Under each rail post of a hand tile cutter goes a block that lifts the post clear of the bed's breaking ridge and sets it square. 20,000 a year are needed.

Datum: deck level, on the centreline, at the block's middle; x points to the bed's end.
- The ridge runs along the centreline, 3 mm wide and 6 mm high.
- The deck is 3 mm thick, with two 5.2 mm locating holes at x 13.5, y ±21.
- Two M6 screws at x −10, y ±21 pass from the post's foot through the block to nuts under the deck.
- The post stands at 16 mm. Its foot is 35 mm long (x −18 to 17) and 63 mm wide over its lowest 3.5 mm, and must be held square by its sides.
- Free deck: x −21 to 22.
- The post pulls up with as much as 1,100 N, on a line at x 28, so it also tries to tilt.
- Wet grit.

The screws carry the pull and hold the post against tilting, so this block works mainly in compression between post and deck. What matters is location, and a die-casting in A380 can hold all of it as cast; powder coat keeps the slurry off. The underside with its pegs, and the seat with the lips' inner faces, must be masked and stay bare: a coat of 0.07 mm would cut the play of pegs and foot from 0.1 to 0.03 mm per side, too little for a casting.

It is 38 x 70 mm, hollow from below, with 3.5 mm walls and roof. Two columns, 12 mm wide and joined to the wall, carry the screw clamping from roof to deck. Their holes taper from 7.4 to 6.6 mm so that the cores draw.

Two 5 mm pegs under it drop into the deck's holes; at 2.5 mm they end inside the 3 mm deck. On top, two lips 3 mm high stand 63.2 mm apart, which leaves the post's foot 0.1 mm per side. They are lower than the foot's 3.5 mm step, so the foot sits on the roof and not on the lips. A notch 7 mm wide and 9 mm high clears the ridge.

The part in FreeCAD (millimetres):

```python
"""Riser."""

import math

import FreeCAD as App
import Part
from FreeCAD import Vector

SIDES = (-1, 1)
DRAFT, CORE_DRAFT = 1.5, 3  # die castings, outside and in pockets
M6_CLEAR = 6.6
PEG_D = 5
PEG_H = 2.5
PEG_BOSS = 7
RISER_X, RISER_L, RISER_W, RISER_H, RISER_NOTCH = 384, 38, 70, 16, (7, 9)
RISER_LIP, LIP_PLAY = 3, 0.1  # two lips hold the post's milled foot between them
RISER_WALL, BOSS_D, RISER_PEG_X = 3.5, 14, 13.5
POST_SCREW_X = 374
POST_SCREW_Y = 21
SOLE_W = 63


def mirrored(corners):
    """The corners of one half, and their mirror images."""
    return corners + [(-x, y) for x, y in reversed(corners)]


def outline(arcs, inset, z):
    """A closed wire of arcs (x, y, radius, start, end) joined by tangent lines.

    The inset shrinks the counterclockwise arcs and widens the clockwise ones.
    """
    curves = []
    for x, y, radius, start, end in arcs:
        r = radius - inset if end > start else radius + inset
        angles = [math.radians(a) for a in (start, (start + end) / 2, end)]
        curves.append([Vector(x + r * math.cos(a), y + r * math.sin(a), z) for a in angles])
    edges = []
    for curve, following in zip(curves, curves[1:] + curves[:1]):
        edges.append(Part.Arc(*curve).toShape())
        edges.append(Part.LineSegment(curve[2], following[0]).toShape())
    return Part.Wire(edges)


def drafted(arcs, height, draft, radius):
    """A block that narrows upwards, with its top edges rounded."""
    inset = height * math.tan(math.radians(draft))
    block = Part.makeLoft([outline(arcs, 0, 0), outline(arcs, inset, height)], True, True)
    top = [e for e in block.Edges if e.BoundBox.ZMin > height - 0.01]
    return block.makeFillet(radius, top)


def bar(corners):
    """A prism along X, through the whole riser, from its (y, z) corners."""
    points = [Vector(-RISER_L, y, z) for y, z in corners]
    return Part.Face(Part.makePolygon(points + points[:1])).extrude(Vector(2 * RISER_L, 0, 0))


RISER_PEGS = [(RISER_PEG_X, side * POST_SCREW_Y) for side in SIDES]

screws = [(POST_SCREW_X - RISER_X, side * POST_SCREW_Y) for side in SIDES]

r = 2
x, y = RISER_L / 2 - r, RISER_W / 2 - r
plan = [(x, -y, r, -90, 0), (x, y, r, 0, 90), (-x, y, r, 90, 180), (-x, -y, r, 180, 270)]

r = 1.5
x, y = RISER_L / 2 - RISER_WALL - r, RISER_W / 2 - RISER_WALL - r
hollow = [(x, -y, r, -90, 0)]
boss = PEG_BOSS / 2
for px, py in RISER_PEGS:
    hollow += [
        (x, py - boss - r, r, 0, 90),
        (px, py, boss, 270, 90),
        (x, py + boss + r, r, -90, 0),
    ]
hollow += [(x, y, r, 0, 90), (-x, y, r, 90, 180)]
boss = (BOSS_D - 2) / 2
for px, py in reversed(screws):
    hollow += [
        (-x, py + boss + r, r, 180, 270),
        (px, py, boss, 90, -90),
        (-x, py - boss - r, r, 90, 180),
    ]
hollow += [(-x, -y, r, 180, 270)]

body = drafted(plan, RISER_H + RISER_LIP, DRAFT, 0.8)
seat = bar(mirrored([(SOLE_W / 2 + LIP_PLAY, RISER_H), (SOLE_W / 2 + LIP_PLAY + 0.1, RISER_H + RISER_LIP + 1)]))
core = drafted(hollow, RISER_H - RISER_WALL, CORE_DRAFT, 0.6)

wide, high = RISER_NOTCH
notch = bar(mirrored([(wide / 2, 0), (wide / 2 - 1, high)]))
notch = notch.makeFillet(
    2.5, [e for e in notch.Edges if e.BoundBox.ZMin > high - 0.01 and e.BoundBox.XLength > RISER_L]
)

screw_holes = [Part.makeCone(M6_CLEAR / 2 + 0.4, M6_CLEAR / 2, RISER_H, Vector(x, y, 0)) for x, y in screws]
pegs = [Part.makeCone(PEG_D / 2 - 0.1, PEG_D / 2, PEG_H, Vector(x, y, -PEG_H)) for x, y in RISER_PEGS]

riser = body.cut(seat).cut(core).cut(notch)
for screw_hole in screw_holes:
    riser = riser.cut(screw_hole)
riser = riser.multiFuse(pegs).removeSplitter()

result = riser
Part.show(result)
```
